Users of our buoy see this part when they take off its clear cover: it shields the boards but leaves the controls in reach. Datum: centre of its seat, x right, y back.

It rests on a ring with a 112 mm bore, held by M4 screws at (±52, 0). A key rib at the back, 36° round to the right, is 2.4 mm wide and 11.5 high and reaches in to radius 56.4. The cover leaves 117 mm across and 19 mm of height.

Below hangs an 88 mm square box, screwed up at (±18, ±47.3). An 82 mm board has its top at height 4.5, with small screws at (0, 35) and (2, −34), and M3 screws at (±21.5, −10.75) that also carry two brackets.

On the board, or up through it: antennas behind y = 6, tops at 8.6; card (21, −24), 24 × 2.1; USB (−11, −26); 8 mm jack (−11, −35.7), mouth at 12; slide switch (17, −34); status lamps (−26.5, −29) and (−32.5, −29); a tall 5 mm lamp at (37.5, 0). 1,500 a year.

The antennas must see the sky through it, so it is plastic: ASA, injection moulded with a 2.2 mm wall and no slides.

It is a round cap, 116 mm across, to pass inside the cover's 117. The top is stepped. At the back it stands 16 mm high and leaves about 5 mm of air over the antennas. At the front it drops to 12 mm, level with the jack's mouth, and windows there open onto card, USB, switch and status lamps. The tall lamp passes through a 7 mm hole.

Underneath, a square frame meets the box's rim. Posts take tapping screws for box and board, and two thicker posts hold M3 inserts for the brackets, which carry more. A notch passes the key rib, so the lid fits one way only. The notch runs out through the rim, so its sides slope by 4° where the mould's halves shut on each other.

The part in CadQuery (millimetres):

```python
"""Box lid. Its seat lies at z = 10, so heights here are 10 more than those from the datum."""

import math
import cadquery as cq

SIDES = 5
PITCH = 360 / SIDES
FACES = [k * PITCH for k in range(SIDES)]  # turns from the front, which faces -y
DRAFT = 1
SHUT_OFF = 4  # the draft where the mould's halves shut on each other
RING_DECK = 10
RING_BORE = 112
COLLAR_R = 64
KEY_TURN, KEY_W, KEY_TOP, KEY_PLAY = FACES[2], 2.4, 21.5, 0.5  # one rib in the collar: box and cover go on one way only
BEACON_AT = 37.5
LID_R, LID_WALL, LID_TOP, LID_STEP, LID_STEP_Y = 58, 2.2, 26, 22, -9.5
LID_BLEND, LID_STEP_BLEND, LID_RIB_BLEND = LID_WALL / 2, 1.5, LID_WALL / 4  # inside corners; the rim and the step are one wall larger outside
LID_RIB_T = 1.5  # the frame under the lid
LID_SCREW_AT = 52
LID_POCKET = dict(back=46, width=11, spread=22, floor=RING_DECK + 2.4, flare=2)
FINGER_NOTCH = dict(back=45.5, width=17, spread=20, floor=19, flare=2)
CARD_AT, CARD_SLOT = (21, -24), (26, 3.4)
USB_AT, USB_WINDOW = (-11, -26), (11, 7)  # USB micro-B; the socket lies low, so its window takes the plug's whole body
JACK_AT = (-11, -35.7)
JACK_D = 8
LAMPS_AT, LAMP_HOLE = [(-26.5, -29), (-32.5, -29)], 3.6
SWITCH_AT = (17, -34)
SWITCH_LEVER = (2.5, 2, 4)
SWITCH_TRAVEL = 2.5
STROBE_HOLE = 7
BOX_W = 88
BOX_R = 20
EARS = [(x, y) for x in (-18, 18) for y in (-47.3, 47.3)]
BOX_SCREW = dict(d=2.9, length=9.5, head=5.5, height=2.4, pilot=2.3, clear=3.4, post=7)
BOARD_SCREW = dict(d=2.2, length=6.5, head=4.2, height=1.8, pilot=1.75, clear=2.7, post=5.2)
PCB_T = 1.6
CONTROL_TOP = 14.5
CONTROL_SCREWS = [(0, 35), (2, -34)]
UPRIGHT_W = 77
MAIN_Y, POWER_Y = -20.9, 1  # back faces of motherboard and power board
BRACKET_Y = (POWER_Y - PCB_T + MAIN_Y) / 2
HEAD_HOLE = 17
HEAD_POST = 8
HEAD_SCREWS = [(side * (UPRIGHT_W / 2 - HEAD_HOLE), BRACKET_Y) for side in (-1, 1)]
BRACKET_INSERT = (3, 4, 4)
M4_CLEAR = 4.8


def tan(angle):
    return math.tan(math.radians(angle))


def turned(shape, angle):
    return shape.rotate((0, 0, 0), (0, 0, 1), angle)


def seams(body, *parts):
    """The edges of body where faces of different parts meet: they lie on no edge of the parts."""
    old = cq.Compound.makeCompound([e for part in parts for e in part.edges().vals()])
    return body.edges().filter(lambda e: cq.Vertex.makeVertex(*e.positionAt(0.5).toTuple()).distance(old) > 1e-3)


def peg(d, start, end, draft=DRAFT):
    """A boss or core pin that is d across at start and widens toward end."""
    wide = d / 2 + abs(end - start) * tan(draft)
    return (
        cq.Workplane("XZ")
        .polyline([(0, start), (d / 2, start), (wide, end), (0, end)])
        .close()
        .revolve(360, (0, 0, 0), (0, 1, 0))
    )


def block(length, width, radius, start, end, draft=DRAFT):
    """A rib or window core that has these sizes at start and widens toward end."""
    more = abs(end - start) * tan(draft)
    sections = []
    for z, grow in ((start, 0), (end, more)):
        section = cq.Sketch().rect(length + 2 * grow, width + 2 * grow).vertices().fillet(radius + grow)
        sections.append(section.moved(cq.Location(cq.Vector(0, 0, z))))
    return cq.Workplane("XY").placeSketch(*sections).loft(ruled=True)


def scoop(back, width, spread, floor, flare, grow=0, blend=0):
    """A pocket on the -y side, open upward and outward; blend rounds the foot of its walls."""
    sections = []
    for rise in (0, 30):
        y, depth = grow + rise * tan(2 * DRAFT) - back, 30
        half = width / 2 + grow * tan(45 - spread / 2) + rise * tan(flare)
        far = half + depth * tan(spread)
        section = (
            cq.Sketch()
            .polygon([(half, y), (-half, y), (-far, y - depth), (far, y - depth), (half, y)])
            .vertices(">Y")
            .fillet(4 + grow)
        )
        sections.append(section.moved(cq.Location(cq.Vector(0, 0, floor - grow + rise))))
    pocket = cq.Workplane("XY").placeSketch(*sections).loft(ruled=True)
    if blend:
        pocket = pocket.faces("<Z").edges("not <Y").fillet(blend)
    return pocket


def key(play=0, draft=DRAFT):
    """The rib inside the collar; with play, the notch that passes over it."""
    inner = RING_BORE / 2 + 0.4 - 3 * play
    rib = block(KEY_W + 2 * play, COLLAR_R - inner, 0.5, KEY_TOP + play, RING_DECK, draft)
    return turned(rib.translate((0, -(inner + COLLAR_R) / 2, 0)), KEY_TURN)


def lid_blank(radius, inset):
    """A drafted disc with a step in its top: it is lower round the ports than over the antennas."""
    edge, low, top, far = LID_STEP_Y + inset, LID_STEP - inset, LID_TOP - inset, radius + 1
    step = (
        cq.Sketch()
        .polygon([(-far, low), (edge - 1, low), (edge, top), (far, top), (far, top + 1), (-far, top + 1), (-far, low)])
        .vertices(cq.selectors.NearestToPointSelector((edge - 1, low, 0)))
        .fillet(LID_BLEND + inset)
        .reset()
        .vertices(cq.selectors.NearestToPointSelector((edge, top, 0)))
        .fillet(LID_STEP_BLEND + LID_WALL - inset)
        .reset()
    )
    disc = peg(2 * (radius - (top - RING_DECK) * tan(DRAFT)), top, RING_DECK)
    return disc.cut(cq.Workplane("YZ").placeSketch(step).extrude(far, both=True))


def lid_body(inset):
    blank = (
        lid_blank(LID_R - inset, inset)
        .faces("%CONE")
        .edges()
        .filter(lambda e: e.positionAt(0.5).z > LID_STEP - inset - 0.1)
        .fillet(LID_BLEND + LID_WALL - inset)
    )
    # the pockets' floors are flat underneath, where they seat on the ring
    pocket = scoop(**LID_POCKET, grow=inset * 1.1, blend=0 if inset else LID_BLEND)
    notch = scoop(**FINGER_NOTCH, grow=inset, blend=LID_BLEND + inset)
    scoops = turned(pocket, 90).union(turned(pocket, -90)).union(turned(notch, 180))
    body = blank.cut(scoops)
    if inset:
        body = seams(body, blank, scoops).filter(lambda e: e.Center().z > RING_DECK + 0.1).fillet(LID_RIB_BLEND)
    return body


ribs = block(BOX_W, BOX_W, BOX_R, RING_DECK, LID_TOP)  # a frame that meets the rim of the box
ribs = ribs.cut(block(BOX_W - 2 * LID_RIB_T, BOX_W - 2 * LID_RIB_T, BOX_R - LID_RIB_T, LID_TOP, RING_DECK))
for places, d, start in (
    (EARS, BOX_SCREW["post"], RING_DECK),
    (CONTROL_SCREWS, BOARD_SCREW["post"], CONTROL_TOP),
    (HEAD_SCREWS, HEAD_POST, CONTROL_TOP),
):
    for x, y in places:
        ribs = ribs.union(peg(d, start, LID_TOP).translate((x, y, 0)))

blank = lid_blank(LID_R, LID_WALL)
room = (
    seams(blank.cut(ribs), blank, ribs)
    .filter(lambda e: e.Center().z > LID_STEP - LID_WALL - 0.1)
    .fillet(LID_RIB_BLEND)
    .intersect(lid_body(LID_WALL))
)

lid = lid_body(0).cut(room).cut(key(KEY_PLAY, SHUT_OFF))
for places, d in ((EARS, BOX_SCREW["pilot"]), (CONTROL_SCREWS, BOARD_SCREW["pilot"]), (HEAD_SCREWS, BRACKET_INSERT[1] - 0.1)):
    for x, y in places:  # cored to just under the top
        top = LID_TOP if y > LID_STEP_Y else LID_STEP
        lid = lid.cut(peg(d, top - 1.5, RING_DECK, DRAFT / 2).translate((x, y, 0)))
for x in (LID_SCREW_AT, -LID_SCREW_AT):
    lid = lid.cut(peg(M4_CLEAR, RING_DECK, LID_TOP).translate((x, 0, 0)))
for at, (length, width) in ((CARD_AT, CARD_SLOT), (USB_AT, USB_WINDOW), (SWITCH_AT, (SWITCH_LEVER[0] + SWITCH_TRAVEL + 1, SWITCH_LEVER[1] + 1))):
    lid = lid.cut(block(length, width, 0.8, LID_STEP - LID_WALL, LID_TOP).translate((*at, 0)))
for at, d in ((JACK_AT, JACK_D + 0.6), *[(lamp, LAMP_HOLE) for lamp in LAMPS_AT]):
    lid = lid.cut(peg(d, LID_STEP - LID_WALL, LID_TOP).translate((*at, 0)))
lid = lid.cut(peg(STROBE_HOLE, LID_TOP, CONTROL_TOP).translate((BEACON_AT, 0, 0)))

result = lid
```
